An upright motor hangs under the plate of a vibrating machine, and this part draws it up from below so that friction holds it against 1.36 kN of turning side load at its lower end. The motor's lower face is 146 mm across with a 131.6 mm spigot, 8 mm long; four M8 hangers on a 98 mm radius, every 90° from 35°, each pull with 5 kN. Eccentric weights of 65 mm radius turn from 16 mm below that face, a guard with a 176 mm flange is fixed round them by four M4 screws on an 82 mm radius, from 80°, and the whole unit must pass a 256 mm opening. It works in damp, gritty air, and the yearly need is 500.

Four hangers at 5 kN press the motor up with 20 kN. At 0.15 friction that holds 3 kN, about twice the side load at the lower end, and still more than the 2.7 kN when the upper weights pull the same way.

The hangers stand well outside the motor's face, so they try to twist the ring. It is therefore 15 mm thick, in S355. I estimate 120 MPa, still to be tested, against a yield of 355 MPa. The thickness also ends 1 mm above the weights.

The 132.2 mm bore fits round the spigot with 0.3 mm a side, which centres the ring and leaves the motor's rim to bear on. The body ends at a 92 mm radius, just outside the guard's flange. Only four 28 mm wide lugs reach out to the hangers, with 6 mm radii at their roots, and their ends at 112 mm pass the opening with 16 mm to spare.

The guard's M4 holes lie midway between the lugs, tapped 10 mm deep from below. A flat outline like this is laser cut without a tool, then drilled, tapped and zinc plated.

The model, in OpenSCAD:

```openscad
// Motor ring.

$fn = 96;
RING_FN = 360;  // for the large radii
eps = 0.01;

HANGER_COUNT = 4;
HANGER_CIRCLE_R = 98;
HANGER_START = 35;

// 120 MPa with 5 kN (8 N m) on each hanger
RING_OUT_R = 92;
RING_IN_R = 66.1;
RING_LUG_D = 28;
RING_BLEND_R = 6;
RING_T = 15;

GUARD_TAP_DEPTH = 10;
// midway between the hangers
GUARD_SCREW_R = 82;
GUARD_SCREW_START = HANGER_START + 180 / HANGER_COUNT;

CLEAR_M8 = 9;
M4_D = 4;
M4_CORE_D = 3.3;
THREAD_MOUTH = 0.5;

module polar(r, count, start) {
    for (i = [0 : count - 1])
        rotate(start + i * 360 / count)
            translate([r, 0])
                children();
}

module ring_outline() {
    difference() {
        // blends between the ring and its lugs
        offset(r = -RING_BLEND_R)
            offset(delta = RING_BLEND_R)
                union() {
                    circle(r = RING_OUT_R, $fn = RING_FN);
                    polar(0, HANGER_COUNT, HANGER_START)
                        hull() {
                            circle(d = RING_LUG_D);
                            translate([HANGER_CIRCLE_R, 0])
                                circle(d = RING_LUG_D);
                        }
                }
        circle(r = RING_IN_R, $fn = RING_FN);
    }
}

// M4 thread from the underside, with a core hole right through
module guard_tap() {
    translate([0, 0, -eps]) {
        cylinder(h = THREAD_MOUTH + eps, r1 = M4_D / 2 + THREAD_MOUTH + eps, r2 = M4_D / 2);
        cylinder(h = GUARD_TAP_DEPTH + eps, d = M4_D);
        cylinder(h = RING_T + 2 * eps, d = M4_CORE_D);
    }
}

difference() {
    linear_extrude(height = RING_T)
        ring_outline();

    polar(HANGER_CIRCLE_R, HANGER_COUNT, HANGER_START)
        translate([0, 0, -eps])
            cylinder(h = RING_T + 2 * eps, d = CLEAR_M8);

    // M4 for the guard
    polar(GUARD_SCREW_R, HANGER_COUNT, GUARD_SCREW_START)
        guard_tap();
}
```
